Please design the front board of a cabinet's plinth. It closes the gap under the cabinet and carries the two front corner feet, each with up to 700 N.

Take x from the cabinet's middle, y forward from its rear line and z from the ground. The cabinet floor is an 18 mm board centred at z = 76, and its front edge is at y = 343. It holds cams for bolts at x = ±90 and ±500, and has 8 mm dowels at ±300. The side plinths end at the same y; each has one 8 mm dowel at x = ±646.5, z = 44, and its outer face at x = 659.

The feet are 3 mm high and 16 mm across, with 3.5 x 16 screws, at x = ±625. The cabinet's front posts stand on the board's upper edge at z = 85, from x = 577 to 652 on each side and from y = 325 to 363. Doors above start at z = 88, and the worktop overhangs to y = 376. The board's finish is the cabinet's pine decor. The floor is dry but gets mopped. Yearly need: 3,000.

The feet decide the thickness. A 16 mm foot has to stand wholly under the board with some margin, so I take 25 mm MDF, which leaves 4.5 mm on each side of it. 700 N on that disc is about 3.5 MPa.

The board is 1,318 mm long, to cover the ends of both side plinths, and 82 high, from the top of the feet at 3 mm to 85, where the posts stand. That stays 3 mm under the doors. Its front face lies at 368 mm, 8 behind the worktop's edge.

All joints enter the rear face: four 5 mm pilots for the cam bolts, and four 8 mm dowel holes, two to the cabinet floor and one to each side plinth. They are 12 mm deep, so the front stays unbroken. The feet's 2.5 mm pilots go 17 mm up into the lower edge. Everything is symmetrical about the middle. The 3 mm feet keep the edge off a wet floor, but not out of a mop's reach, and bare MDF swells where it is wetted. The pine decor shields the front face; the lower edge and both ends, where the board is sawn, get two coats of polyurethane lacquer, after drilling and before the feet go in, so that the edge is sealed under them too. The lacquer is toned to the pine, as the ends show.

The model, in CadQuery:

```python
"""Plinth front. Origin at the board's centre; y points to the cabinet's rear, z up."""

import cadquery as cq

THICK = 25
BOARD = 18
PLINTH_TOP = 85
GLIDE_H = 3
OPENING = 577  # to the inner edge of the front posts
POST_W = 75
OUTER = OPENING + POST_W
SIDE_OUT = OUTER - BOARD
SIDE_IN = SIDE_OUT - BOARD
SIDE_X = SIDE_IN + BOARD / 2
BOTTOM_Z = PLINTH_TOP - BOARD
PLINTH_MID = (GLIDE_H + PLINTH_TOP) / 2
BOLT_PILOT = 5
DOWEL_D = 8
FACE_DEPTH = 12
PLINTH_ROW = ((-500, -90, 90, 500), (-300, 300))  # cams, then dowels
SCREW_LENGTH, SCREW_PILOT = 16, 2.5

cams, dowels = PLINTH_ROW
row_z = BOTTOM_Z + BOARD / 2 - PLINTH_MID
corner_x = SIDE_OUT + THICK / 2

plinth = cq.Workplane("XY").box(2 * (SIDE_OUT + THICK), THICK, PLINTH_TOP - GLIDE_H)

# In the back face: dowel holes, and pilots for the bolts.
plinth = (
    plinth.faces(">Y")
    .workplane(origin=(0, 0, 0))
    .pushPoints([(x, row_z) for x in dowels] + [(-corner_x, 0), (corner_x, 0)])
    .hole(DOWEL_D, FACE_DEPTH)
)
plinth = (
    plinth.faces(">Y")
    .workplane(origin=(0, 0, 0))
    .pushPoints([(x, row_z) for x in cams])
    .hole(BOLT_PILOT, FACE_DEPTH)
)

# Glide screws, from below.
plinth = (
    plinth.faces("<Z")
    .workplane(origin=(0, 0, 0))
    .pushPoints([(-SIDE_X, 0), (SIDE_X, 0)])
    .hole(SCREW_PILOT, SCREW_LENGTH + 1)
)

# Lower edge and both ends: two coats of polyurethane lacquer, before the glides go in.
result = plinth
```
